A hollow three-sided tower stands on the stainless deck of a robot and has to come off for service. Three equal pieces, one inside each face, hold it there. From the tower's axis and the deck's top: the inner face of the tower's wall is 23.6 mm from the axis. The wall is 2.7 mm thick and has 5.5 mm holes on its centre line at 30 and 77 mm height, and at its foot a cable opening 20 mm wide and 21 mm high that must stay free. The deck is 2.66 mm thick, and nothing may stand out below it. Leads up to 6 mm thick run down the middle of the tower. When people lean on the tower, about 30 Nm reaches the deck, which pulls up to 1,000 N through one piece. We build 300 robots a year.

The tower must unscrew from outside, and no one can hold a nut inside it. So each seat is an upright with its own threads, welded to the deck.

I laser-cut it from 6.35 mm 304 plate, which gives M5 nearly eight turns. The threads are at 30 and 77 mm height, to suit the tower's holes. Its face stands 0.2 mm inside the wall, so the tower slides down over all three seats.

An arch 20 mm wide and 21 mm high matches the cable opening and leaves two feet of 12 mm each. They drop into slots in the deck, which locates the seat sideways. They have no shoulder to stop them, so the welding jig must hold each seat by its threads, at 30 and 77 mm height; the feet then end 0.3 mm short of the underside. The jig has the tower's inside size, so a 0.2 mm shim goes between it and each seat, or the screws would pull the seat out to where the wall must pass. Together the feet have 2 × 12 × 6.35 = 152 mm², so 1,000 N makes under 7 MPa.

The seat is 44 mm wide up to the lower screw. Above that only the upper screw loads it, so it tapers to 14 mm at the top. The three seats leave a clear space of 17 mm radius for the leads.

CAD program (FreeCAD, mm):

```python
"""Tower seat. An upright inside each tower face, tabbed through the deck and welded in a jig that has the tower's inside size. The origin lies on the tower's axis, 187 below the deck's top."""

import FreeCAD as App
import Part
from FreeCAD import Vector

PLATE = 2.66
TAB_PLAY = 0.2
DECK_TOP = 187
DECK_LOW = DECK_TOP - PLATE
TOWER_IN = 26.3
ARCH, SEAT_SCREW_Z, SEAT_HALF, SEAT_TOP, SEAT_T = (20, 21), (217, 264), 22, 273, 6.35
TOWER_INSIDE = TOWER_IN - PLATE
SEAT_U = TOWER_INSIDE - TAB_PLAY


def both_sides(points):
    """A closed outline from its right half."""
    return [*points, *((-x, y) for x, y in reversed(points)), points[0]]


outline = both_sides([(SEAT_HALF, DECK_LOW + 0.3), (SEAT_HALF, SEAT_SCREW_Z[0]), (7, SEAT_TOP)])
profile = Part.makePolygon([Vector(x, -SEAT_U, z) for x, z in outline])
seat = Part.Face(profile).extrude(Vector(0, SEAT_T, 0))

arch = Part.makeBox(ARCH[0], SEAT_T, 2 * ARCH[1], Vector(-ARCH[0] / 2, -SEAT_U, DECK_TOP - ARCH[1]))
arch = arch.makeFillet(4, [e for e in arch.Edges if e.BoundBox.YLength > SEAT_T / 2])
seat = seat.cut(arch)

for z in SEAT_SCREW_Z:
    seat = seat.cut(Part.makeCylinder(2.5, SEAT_T, Vector(0, -SEAT_U, z), Vector(0, 1, 0)))

result = seat
Part.show(result)
```
